The lower front cover of a benchtop laboratory instrument lets cooling air in and surrounds the lid's opening button. Sizes in mm; x from the middle, y rearward from the footprint's middle, z above the bench.
- Outer face at y −150. Side covers begin at x ±151.4; their lower edges continue an arc of radius 2,300 that is lowest at z 21, x 0. The deck begins at z 152.5.
- Chassis tabs face it at y −138, with holes for 2.9 x 9.5 tapping screws at x ±139, z 102 and 140.
- A bonded button surround, 42 wide, has a locating collar: 37.2 across at z 126, and 25.9 wide from there down to z 26.8.
- Badges of 48 x 19 are bonded at x ±125, z 105.
- The plinth stands behind it at y −146, up to z 27.
- Air: at most 110 m³/h. Fingers stay out.
- Electrics inside, so it must not feed a flame. Wiped with 70% ethanol.
- 1,000 a year.

This is a flat 2.5 mm panel with many holes and no structural load, so I mould it in flame-retardant PC-ABS.

The air passes 406 holes of 4.4 mm, too small for a finger. Together they open 62 cm², so even the full 110 m³/h would enter at 0.031 / 0.0062 = 5 m/s. The rows stop at z 91, below the badges, and start 28 mm from the middle, beside the surround. They close up slightly toward the sides, so that the lowest holes stay 8.8 mm above the curved edge. The narrowest web is about 1.2 mm at the front.

The button's opening is 0.2 mm larger all round than the collar along the bar. A 5.6 mm bridge below it keeps the panel's lower edge in one piece.

Four cored bosses, 9.5 mm long, reach back to the chassis tabs. Their screws come from behind, so no head shows. The gate is under the lower edge, which touches nothing.

Straight walls in the vents and the button's opening would grip the mould's core. So they have at least 1° of draft, widening toward the back: the vents grow from 4.4 to 4.5 mm there, and the narrowest web shrinks to about 1.1 mm.

The model, in FreeCAD:

```python
"""Base front."""

import FreeCAD as App
import Part
from FreeCAD import Vector
from math import radians, sqrt, tan

FRONT = -150
WALL = 2.5
DRAFT = 1  # degrees, in the vents and the button's opening
GAP = 0.4
CROWN_R = 2300
SEAM_X = 151
BASE_LOW = 21
BAND_LOW = 152.5
VENT_D, VENT_X, VENT_PITCH, VENT_TOP, VENT_H, VENT_COLUMNS, VENT_ROWS = 4.4, 30, 8.1, 89, 57, 15, 14
BUTTON_Z = 126
BUTTON_D = 31
BAR_W = 21.5
BAR_L = 97
NOSE = -138  # outer face of the chassis
AFT, FORE = Vector(0, 1, 0), Vector(0, -1, 0)


def at(x, z):
    """A point on the front plane."""
    return Vector(x, FRONT, z)


def line(a, b):
    return Part.LineSegment(a, b).toShape()


def arc(a, b, c):
    return Part.Arc(a, b, c).toShape()


def bosses(places, length, cored, draft=0.6):
    """Bosses for screws, from the chassis into the wall, and their cores."""
    lean = tan(radians(draft))
    posts = [Part.makeCone(3, 3 + length * lean, length, place, FORE) for place in places]
    cores = [Part.makeCone(1.2, 1.2 - cored * lean, cored, place, FORE) for place in places]
    return posts, cores


def keyhole(grow):
    half, low, r = BAR_W / 2 + grow, BUTTON_Z - BAR_L - grow, 4 + grow
    button_r = BUTTON_D / 2 + 1.4 * grow
    neck = BUTTON_Z - sqrt(button_r ** 2 - half ** 2)
    bend = r * (1 - sqrt(0.5))
    return Part.Wire([
        line(at(-half + r, low), at(half - r, low)),
        arc(at(half - r, low), at(half - bend, low + bend), at(half, low + r)),
        line(at(half, low + r), at(half, neck)),
        arc(at(half, neck), at(0, BUTTON_Z + button_r), at(-half, neck)),
        line(at(-half, neck), at(-half, low + r)),
        arc(at(-half, low + r), at(-half + bend, low + bend), at(-half + r, low))])


columns = [(VENT_X + (i + row % 2 / 2) * VENT_PITCH, row) for row in range(VENT_ROWS) for i in range(VENT_COLUMNS - row % 2)]
vents = [at(s * x, VENT_TOP - (VENT_H - x * x / (2 * CROWN_R)) * row / (VENT_ROWS - 1)) for x, row in columns for s in (1, -1)]

# the rows of vents fan out to follow its bowed lower edge
half, top = SEAM_X - GAP / 2, BAND_LOW - 0.1
corner = BASE_LOW + CROWN_R - sqrt(CROWN_R ** 2 - half ** 2)
outline = Part.Wire([
    arc(at(-half, corner), at(0, BASE_LOW), at(half, corner)),
    line(at(half, corner), at(half, top)),
    line(at(half, top), at(-half, top)),
    line(at(-half, top), at(-half, corner))])
front = Part.Face(outline).extrude(AFT * WALL)

# the openings widen toward the back, so that the mould's core lets go
lean = WALL * tan(radians(DRAFT))
openings = [Part.makeCone(VENT_D / 2, VENT_D / 2 + lean, WALL, vent, AFT) for vent in vents]
back = keyhole(2.4 + lean)
back.translate(AFT * WALL)
openings.append(Part.makeLoft([keyhole(2.4), back], True, True))

screws = [Vector(x, NOSE, z) for x in (139, -139) for z in (102, 140)]
posts, cores = bosses(screws, NOSE - FRONT - WALL / 2, NOSE - FRONT - WALL)
front = front.multiFuse(posts).cut(cores + openings)

result = front
Part.show(result)
```
